Design the hand grip for the feed handles of a low-cost drill press. Users pull it round to push the drill down, often with oily hands.
- It screws onto a steel rod of 8 mm. The rod enters 36 mm: its last 20.5 mm are threaded M8, the rest is plain.
- No thread may show outside the grip.
- A hand must find hold along about 80 mm and must not slip off the outer end.
- Load: up to 100 N across the grip, at its middle.
- It meets oil, chips and knocks, and should stay hard and smooth for years.
- Each machine has three, so 15,000 are needed a year.

Phenolic suits an oily workshop: it is hard, oil does not attack it, and the thread can be moulded in. The grip is pressed round a core that unscrews.

The hole starts with 16 mm of plain socket, which hides the end of the rod's thread. Behind it lie 20 mm of M8. With the hand at 41 mm, the pull acts 15 mm beyond the thread's middle and presses it with 100 / (8 × 20) + 6 × 100 × 15 / (8 × 20²) = 3.4 N/mm², which phenolic bears easily.

Outside, three rounded ribs grow from 22 to 28 and 33 mm across, and the end is a knob of 39 mm. A hand that slides outward always meets a larger diameter. The hollows between them are wide curves, so there is no sharp notch in a brittle material.

The core goes on past the thread to about 3 mm from the dished end face. It carries heat into the thickest part, which would otherwise cure last. The grip is 82 mm long.

The part in OpenSCAD (millimetres):

```openscad
// Feed grip. A plain neck, and three ribs that grow toward a flat knob; the core goes on past the thread.

$fn = 96;
eps = 0.01;

PLAY = 0.05;  // gap round the rod at the socket's inner end, on the radius
SPOKE_D = 8;
GRIP_LENGTH = 82;
GRIP_SOCKET = 16;  // a plain socket,
GRIP_THREAD = 20;  // and the thread behind it
// corners of the profile: radius, height
GRIP_NECK = [8, 9.5];
GRIP_KNOB = [20.5, 75.5];
GRIP_RIBS = [[11.5, 14], [14.5, 32], [17, 52]];
GRIP_COVES = [[7.5, 22.5], [9.5, 41], [12.5, 62]];
GRIP_RIB_R = 3;
GRIP_COVE_R = 11;
GRIP_KNOB_R = 6;
GRIP_FACE_R = 13;
GRIP_DISH = 0.8;

rod = SPOKE_D / 2;
floor_z = GRIP_SOCKET + GRIP_THREAD + 1;
core_end = GRIP_LENGTH - 4;
dish = GRIP_LENGTH - GRIP_DISH;
ribs = [for (i = [0 : len(GRIP_RIBS) - 1]) each [
    [each GRIP_RIBS[i], GRIP_RIB_R],
    [each GRIP_COVES[i], GRIP_COVE_R]
]];

function xy(c) = [c[0], c[1]];
function unit(v) = v / norm(v);

// The arc of radius r that rounds corner p between its neighbours a and b.
function arc(a, p, b, r) =
    let (
        u = unit(a - p),
        v = unit(b - p),
        half = acos(u * v) / 2,
        centre = p + unit(u + v) * r / sin(half),
        start = p + u * r / tan(half) - centre,
        from = atan2(start[1], start[0]),
        sweep = (180 - 2 * half) * sign(u[1] * v[0] - u[0] * v[1]),
        steps = ceil(abs(sweep) * $fn / 360)
    )
    [for (i = [0 : steps])
        let (t = from + sweep * i / steps)
        centre + r * [cos(t), sin(t)]];

// A polygon; a corner's third number rounds it.
module outline(corners) {
    n = len(corners);
    polygon([for (i = [0 : n - 1])
        let (c = corners[i])
        each (len(c) == 3
            ? arc(xy(corners[(i + n - 1) % n]), xy(c), xy(corners[(i + 1) % n]), c[2])
            : [c])]);
}

module grip() {
    rotate_extrude()
        difference() {
            outline([
                [0, 0],
                [GRIP_NECK[0], 0],
                [each GRIP_NECK, GRIP_KNOB_R],
                each ribs,
                [each GRIP_KNOB, GRIP_KNOB_R],
                [GRIP_FACE_R + 3.5, GRIP_LENGTH, GRIP_RIB_R],
                [GRIP_FACE_R, GRIP_LENGTH],
                [GRIP_FACE_R - 2, dish, 2],
                [0, dish]
            ]);
            // socket, thread and core
            outline([
                [-eps, -eps],
                [rod + 0.2, -eps],
                [rod + 0.2, 0],
                [rod + PLAY, GRIP_SOCKET - 0.5],
                [rod, GRIP_SOCKET],
                [rod, floor_z],
                [rod - 0.7, floor_z + 0.7],
                [rod - 1.1, core_end, 1],
                [-eps, core_end]
            ]);
        }
}

grip();
```
